- Seals the service hatch of a robot's base against dust and oil mist.
- Lies between two flat, milled aluminium faces. Datum: the hatch's vertical centre line, and heights from the floor.
- Hatch: 120 mm wide, from height 46 to 208, corners of 9. Its face is hollow inside x = ±48, height 51 to 203.
- Base: opening 90 mm wide, from height 61 to 193, corners of 12.
- Six M4 screws at x = ±53, heights 56, 127 and 198.
- The hatch's outer face is to sit flush when the joint is 0.85 mm thick.
- Opened for battery changes and greasing, then closed again on the same seal. 5 to 40 °C, some grease.
- 300 a year, plus spares.

Grease and oil mist point to nitrile rubber. The faces are flat and milled, so plain sheet will seal them, and a steel-rule die cuts it for little money at a few hundred a year.

I take 1 mm sheet: at the 0.85 mm joint it is squeezed by 15%. The outline is the hatch's own, and the cut-out matches the base's opening, which leaves a band 15 mm wide all round. The hatch presses on the outer 12 mm of it at the sides and 5 mm at top and bottom.

The screws pass through the band in 4.5 mm holes. Nearly 5 mm of rubber remains outside them and almost 6 inside, so the strip doesn't tear when it is lifted off. The holes also keep the gasket in place while the hatch is offered up.

The model, in FreeCAD:

```python
"""Hatch gasket."""

import FreeCAD as App
import Part
from FreeCAD import Vector


def paired(*spots):
    """Spots with their mirror images across the first coordinate."""
    return [(k * a, *rest) for a, *rest in spots for k in ((1, -1) if a else (1,))]


def rounded(a0, a1, b0, b1, r, thickness):
    """A flat block on z = 0 with rounded upright edges."""
    block = Part.makeBox(a1 - a0, b1 - b0, thickness, Vector(a0, b0, 0))
    return block.makeFillet(r, [e for e in block.Edges if e.BoundBox.ZLength > thickness / 2])


GASKET = 1
CLEAR = {3: 3.4, 4: 4.5, 5: 5.5, 6: 6.6}
HATCH = rounded(-60, 60, 46, 208, 9, GASKET)
HATCH_SCREWS = paired((53, 56), (53, 127), (53, 198))
HATCH_OPENING = rounded(-45, 45, 61, 193, 12, GASKET)

holes = [Part.makeCylinder(CLEAR[4] / 2, GASKET, Vector(x, y, 0)) for x, y in HATCH_SCREWS]

result = HATCH.cut([HATCH_OPENING, *holes])
Part.show(result)
```
